In a trailer's nose jack, a hand crank turns this screw, and a nut on it drives the leg down. Heights are from the underside of the thrust bearing.

- A separate collar, 6 mm high with a 16 mm bore, is welded on just below the datum and carries the bearing.
- Above it the screw passes through a 15.9 mm bearing bore and a 16.5 mm hole in the cap.
- The crank's boss has a 16 mm bore from 25.5 to 43.7 mm, and a 5 mm spring pin at 35.5 mm.
- The nut is 30 mm long. Fully in, its top is 15 mm below the datum; it travels 204 mm down and must stay fully engaged.
- Load is 1.5 kN along the screw. It must not run back by itself.
- Greased, outdoors, 1,000 a year.

I make the screw from 15.875 mm S355 rod, which fits the bearing and the boss without turning. A rolled 18 x 4 mm lead thread has a mean diameter of 16 mm, so rolling raises the crests from the same rod.

The lead angle is atan(4 / (16π)) = 4.5 degrees. That is below the friction angle of greased steel, at least about 6 degrees, so the load cannot turn the screw back.

The rod is 292 mm long and ends 249 mm below the bearing, exactly where the nut's lower end stops at full travel. The thread covers the lowest 238 mm and leaves plain rod for the collar. A 5 mm cross hole, 7 mm from the top, takes the crank's pin. The load itself is light: 1.5 kN on the thread's core is about 10 MPa. Zinc plating comes after the collar is welded.

The part in FreeCAD (millimetres):

```python
"""Jack screw. Z = 0 is its lower end, 249.3 mm below the thrust bearing's underside, and Z runs up.

jack_top, spindle_z and boss_z are heights above the ground.
"""

import FreeCAD as App
import Part
from FreeCAD import Vector

jack_top = 520
cap_h = 7
spindle_d = 15.875
spindle_z = 256
spindle_l = 292
lead_d = 18
lead_l = 238
end_float = 0.8
boss_pin_at = 10
boss_pin = 5
boss_z = jack_top + cap_h + 3 + end_float
spindle_pin_at = boss_z + boss_pin_at - spindle_z

pin_hole = Part.makeCylinder(
    boss_pin / 2, 2 * spindle_d, Vector(0, -spindle_d, spindle_pin_at), Vector(0, 1, 0)
)

lead = Part.makeCylinder(lead_d / 2, lead_l)
spindle = Part.makeCylinder(spindle_d / 2, spindle_l - lead_l, Vector(0, 0, lead_l))

result = lead.fuse(spindle).cut(pin_hole)
Part.show(result)
```
